To zero the shoulder of a robot, a fitter pushes an 8 mm setting pin through a guide block on the column into the moving arm. Design the piece that holds the guide block.

All positions are radii from the shoulder axis and angles from the vertical, towards the rear. The column wall is 10 mm thick and has two M5 threads at radius 196 mm, at 20° and 44°. Its roof ends about 225 mm out at the pin's angle. The pin stands at radius 254 mm and 42°, so beyond the roof. The guide block sits on the side away from the arm, has a foot of 62 × 30 mm, long side tangential, and two M6 screws 34 mm apart. The arm's hub turns past the wall's inner face at a distance of 10 mm, out to radius 186 mm; beyond radius 193 mm the arm is 25 mm away, and its cover plate, which begins at radius 250 mm, 23 mm.

The pin only has to pick the right turn of the motor's resolver, which is 2.4° of the arm; the resolver then gives the exact angle. Only hand force acts on it. One per robot, 300 a year.

The guide must stand outside the roof while its fixing lies inside, so this is a flat tab on the wall's inner face. The gap is 10 mm at the tab's inner edge, where the hub's rim passes, and 23 to 25 mm further out. Plate of 8 mm leaves 2 mm to the hub and 15 to 17 mm to the rest of the arm, and still gives the M6 screws 8 mm of thread.

The outline is a ring segment from radius 186 to 275 mm and from 12° to 52°. It covers both M5 threads and the whole foot of the block. The outer edge is a single arc: it lies at radius 272 mm at the 52° end, 275 mm at 42° and 248 mm at the 12° end. The corners are rounded by 5 mm.

The M5 heads face the passing arm, so they sit in counterbores 5 mm deep, flush with the plate. This is a precaution: standing proud, they would still clear the hub's sloping flank by 3.5 mm. The setting pin gets a free 9 mm hole, because the block guides it. The play of the M5 and M6 screws in their holes shifts the pin by 1 mm at most, 0.2° of the arm, so no dowels are needed.

A laser cuts the outline from 6061-T6 plate; drilling, counterboring and tapping follow. It is painted.

CAD program (CadQuery, mm):

```python
"""Gauge segment."""

from math import cos, radians, sin
import cadquery as cq

CLEARANCE = {3: 3.4, 4: 4.5, 5: 5.5, 6: 6.6, 8: 9, 10: 11, 12: 13.5, 14: 15.5, 16: 17.5, 20: 22}
COUNTERBORE = {4: 8, 5: 10, 6: 11, 8: 15, 10: 18, 12: 20, 16: 26}
GAUGE_ANGLE, GAUGE_R, SEGMENT_R, SEGMENT_ANGLES, SEGMENT_THICK = 42, 254, (186, 272), (12, 52), 8
GAUGE_SCREW_PITCH = 34


def polar(r, angle):
    return r * cos(radians(angle)), r * sin(radians(angle))


SEGMENT_SCREWS = [polar(SEGMENT_R[0] + 10, 90 - a) for a in (SEGMENT_ANGLES[0] + 8, SEGMENT_ANGLES[1] - 8)]

(inner, outer), (a, b) = SEGMENT_R, (90 - angle for angle in SEGMENT_ANGLES)
segment = (
    cq.Workplane("XY")
    .moveTo(*polar(outer, b))
    .threePointArc(polar(outer, (a + b) / 2), polar(outer - 24, a))
    .lineTo(*polar(inner, a))
    .threePointArc(polar(inner, (a + b) / 2), polar(inner, b))
    .close()
    .extrude(SEGMENT_THICK)
    .edges("|Z")
    .fillet(5)
)

# M5 clearance holes, counterbored from below
segment = (
    segment.pushPoints(SEGMENT_SCREWS)
    .circle(CLEARANCE[5] / 2)
    .cutBlind(SEGMENT_THICK)
    .pushPoints(SEGMENT_SCREWS)
    .circle(COUNTERBORE[5] / 2)
    .cutBlind(5)
)

# Shoulder gauge: an M8 clearance hole between two M6 tapped holes at the major diameter
segment = (
    segment.transformed(rotate=(0, 0, -GAUGE_ANGLE))
    .center(0, GAUGE_R)
    .circle(CLEARANCE[8] / 2)
    .cutBlind(SEGMENT_THICK)
    .pushPoints([(-GAUGE_SCREW_PITCH / 2, 0), (GAUGE_SCREW_PITCH / 2, 0)])
    .circle(6 / 2)
    .cutBlind(SEGMENT_THICK)
)

result = segment
```
